Please design the stub axle between a gearbox and a drive wheel of a 70 kg robot. The axle, not the gearbox, must carry the wheel. 400 a year.

Distances run outward from the gearbox flange.

- Gearbox shaft: 14 mm, ending at 30 mm. Its 5 mm wide key stands 2 mm proud from 8 to 28 mm.
- Two 6204 bearings, bore 20 mm, fill 34 to 62 mm. The housing's bore inboard of them is 41 mm.
- Wheel hub: bore 20 mm, from 62 to 90 mm, with a 6 × 6 × 18 key from 68 to 86 mm.
- A cap bears on the hub's outer end and is drawn in by a central M6 screw.

The wheel's load of 700 N, shock included, acts at 84.5 mm. A side force of up to 250 N acts at the tyre, 90 mm from the axis. Torque is 15 N m continuous and 40 N m at peak, in both directions.

One turned piece can be socket, journal and hub seat. The inboard end is 27 mm in diameter with a 14 mm bore, 26 mm deep, which leaves 1 mm beyond the gearbox shaft. The key runs in a slot cut right through the 6.5 mm wall.

That key decides the steel. At 40 N m it pushes with 40 / 0.007 = 5,700 N on a flank 2 mm high and 15 mm long, or 190 MPa, reversing. Mild steel yields at 235 MPa, which is too close, so I use 42CrMo4.

The step from 27 to 20 mm is the shoulder for the bearings. The axle stops at 89 mm, 1 mm short of the hub's end, so the M6 screw clamps cap, hub and both inner rings against that shoulder.

Bending is mild: 700 N × 29.5 mm beyond the outer bearing's centre plus 250 N × 90 mm is 43 N m, and a 20 mm section sees 55 MPa.

The axle is turned, both keyways are milled, and it is left bright.

The model, in FreeCAD:

```python
"""Wheel axle. z runs outward along its axis, with the gearbox flange at z = 168."""

import FreeCAD as App
import Part
from FreeCAD import Vector

GEARBOX_SHAFT = (14, 30)
GEARBOX_KEY = 5
GEARBOX_KEY_FLOOR = 4  # from the shaft's axis
AXLE = [(27, 173, 202), (20, 202, 257)]
AXLE_KEY = (6, 236, 254)  # DIN 6885 A 6 x 6 x 18
AXLE_KEY_FLOOR = 6.5
AXLE_SOCKET = 26
PITCH = {3: 0.5, 4: 0.7, 5: 0.8, 6: 1, 8: 1.25, 10: 1.5}


def hole(mouth, way, d, depth, point=False):
    """A drill going in from the mouth; point leaves the drill's cone."""
    drill = Part.makeCylinder(d / 2, depth, mouth, way)
    if point:
        drill = drill.fuse(Part.makeCone(d / 2, 0, 0.3 * d, mouth + way * depth, way))
    return drill


def tapped(mouth, way, size, depth):
    """Blind threads, with the core hole three pitches deeper."""
    core = round(size - PITCH[size], 1)
    return [hole(mouth, way, size, depth), hole(mouth, way, core, depth + 3 * PITCH[size], point=True)]


def turned(steps, edge=0.5):
    """A shaft from a table of two diameters, the larger first, with its open corners chamfered."""
    cylinders = [Part.makeCylinder(d / 2, z1 - z0, Vector(0, 0, z0)) for d, z0, z1 in steps]
    shaft = cylinders[0].fuse(cylinders[1]).removeSplitter()
    (large, _, shoulder), (small, _, _) = steps
    corners = []
    for e in shaft.Edges:
        if isinstance(e.Curve, Part.Circle):
            at_shoulder = abs(e.Curve.Center.z - shoulder) < 1e-6
            if not (at_shoulder and e.Curve.Radius < (large + small) / 4):
                corners.append(e)
    return shaft.makeChamfer(edge, corners)


def key_slot(x, z, length, width, amount):
    """A round-ended slot along the shaft, cut outward from x; length is between the centres of its ends."""
    r, low, high = width / 2, z - length / 2, z + length / 2
    outline = Part.Wire([
        Part.LineSegment(Vector(x, r, low), Vector(x, r, high)).toShape(),
        Part.Arc(Vector(x, r, high), Vector(x, 0, high + r), Vector(x, -r, high)).toShape(),
        Part.LineSegment(Vector(x, -r, high), Vector(x, -r, low)).toShape(),
        Part.Arc(Vector(x, -r, low), Vector(x, 0, low - r), Vector(x, r, low)).toShape(),
    ])
    return Part.Face(outline).extrude(Vector(amount, 0, 0))


width, z0, z1 = AXLE_KEY
start, depth = AXLE[0][1], AXLE_SOCKET
socket, up, down = Vector(0, 0, start), Vector(0, 0, 1), Vector(0, 0, -1)

axle = turned(AXLE)
cuts = [
    hole(socket, up, GEARBOX_SHAFT[0], depth),
    hole(socket, up, GEARBOX_SHAFT[0] - 0.2, depth + 1, point=True),
    *tapped(Vector(0, 0, AXLE[-1][2]), down, 6, 12),
    key_slot(GEARBOX_KEY_FLOOR, start + 2, 44, GEARBOX_KEY, 12),
    key_slot(AXLE_KEY_FLOOR, (z0 + z1) / 2, z1 - z0 - width, width, 5),
]
for tool in cuts:
    axle = axle.cut(tool)

result = axle.removeSplitter()
Part.show(result)
```
